A patrol robot's torso tapers upward like a cut-off pyramid: 492 × 376 mm inside at the floor, 292 × 236 mm at the roof 204 mm above. This part closes the rear and the right side, and is welded to floor, roof and the 2 mm aluminium sheet that closes the front and left. Distances up run along the slope from the inside lower edge. On the rear, an emergency stop sits 130 mm up on the centre line, and a push button at the same height 70 mm to the right; both are standard 22 mm panel devices that people will hit hard. On the right side a microphone array sits 160 mm up and 22 mm forward of the middle, with three sound ports on a 44 mm circle. It stands in the rain, and we need 200 a year.

Four leaning walls in one sheet would close on the press brake's tool and couldn't be taken off. Half of the ring, with two slanted bends, stays open and comes off freely. I use 2 mm 5052, which bends and welds well.

The rear leans 26 degrees and the side 19. Both corners of the right side are bends with a 14 mm inside radius. The sheet runs on about 20 mm round the front right corner and stops about 20 mm short of the rear left one. So the two upright welds lie on flat faces, where they can be ground smooth, and the corners stay clean bends.

The two buttons get 22.3 mm holes, which their own collars and seals cover. At 70 mm apart, a hand that slaps the stop has room beside the other button. The microphone needs only three 6 mm holes on its circle, small enough to shut with membranes from behind.

The part in CadQuery (millimetres):

```python
"""Torso rear."""

import math
import cadquery as cq

EDGE_BREAK = 0.3  # panels too large for the tumbler are brushed to this on both faces while they are flat
PANEL_HOLE = 22.3
MICROPHONE_PCD = 44
SOUND_HOLE = 6
TORSO_T = 2
TORSO_R = 14
TORSO_FOOT, TORSO_CROWN, TORSO_H = (492, 376), (292, 236), 204  # inside
SEAM_LAP = 20  # from a corner to the welded seam
TORSO_LEAN = [math.atan2((a - b) / 2, TORSO_H) for a, b in zip(TORSO_FOOT, TORSO_CROWN)]

SEAM_NORMAL = cq.Vector(TORSO_FOOT[1] / 2 - SEAM_LAP, TORSO_FOOT[0] / 2, 0).normalized()


def mirrored(half):
    """A whole outline from its half at +x."""
    return half + [(-x, y) for x, y in reversed(half) if x]


def break_edges(panel, thickness, size):
    """Chamfer the outline of the panel. Round holes stay square, for nuts and seals seat in them."""
    def on_outline(edge):
        centre = edge.Center()
        at_rim = centre.z < thickness or centre.z > TORSO_H - thickness
        at_seam = abs(centre.dot(SEAM_NORMAL)) < thickness
        return edge.Length() > 1.2 * thickness and (at_rim or at_seam)

    return panel.edges().filter(on_outline).chamfer(size)


def on_torso(way, across, up):
    """A place on the torso's outside, from its lower edge; way is the side, as (x, y)."""
    k = abs(way[1])
    lean = TORSO_LEAN[k]
    normal = (way[0] * math.cos(lean), way[1] * math.cos(lean), math.sin(lean))
    origin = (way[0] * TORSO_FOOT[k] / 2, way[1] * TORSO_FOOT[k] / 2, 0)
    plane = cq.Plane(origin=origin, xDir=(-way[1], way[0], 0), normal=normal)
    return cq.Workplane(plane).workplane(offset=TORSO_T).center(across, up)


TORSO_STOP, TORSO_RELEASE, MICROPHONE = on_torso((1, 0), 0, 130), on_torso((1, 0), 70, 130), on_torso((0, 1), 22, 160)


def torso_wall():
    """One end and one side of the torso's tapered wall, folded at two slanted edges; the seams lie just round the corners."""
    front, side = (
        cq.Workplane(plane)
        .polyline(mirrored([(foot / 2, 0), (crown / 2, TORSO_H)]))
        .close()
        .extrude(TORSO_FOOT[0], both=True)
        for plane, foot, crown in zip(("XZ", "YZ"), TORSO_FOOT, TORSO_CROWN)
    )
    half = (
        cq.Workplane(cq.Plane(origin=(0, 0, 0), xDir=(0, 0, 1), normal=SEAM_NORMAL))
        .rect(3 * TORSO_FOOT[0], 3 * TORSO_FOOT[0])
        .extrude(2 * TORSO_FOOT[0])
    )
    room = (
        front.intersect(side)
        .edges("(not <Z) and (not >Z)")
        .fillet(TORSO_R)
        .intersect(half)
    )
    faces = room.faces().filter(lambda f: 0.1 < f.normalAt().z < 0.9).vals()
    first, *others = [face.thicken(TORSO_T) for face in faces]
    return cq.Workplane(obj=first.fuse(*others).clean())


wall = (
    torso_wall()
    .cut(TORSO_STOP.circle(PANEL_HOLE / 2).extrude(-5))
    .cut(TORSO_RELEASE.circle(PANEL_HOLE / 2).extrude(-5))
    .cut(MICROPHONE.polarArray(MICROPHONE_PCD / 2, 30, 360, 3).circle(SOUND_HOLE / 2).extrude(-5))
)

result = break_edges(wall, TORSO_T, EDGE_BREAK)
```
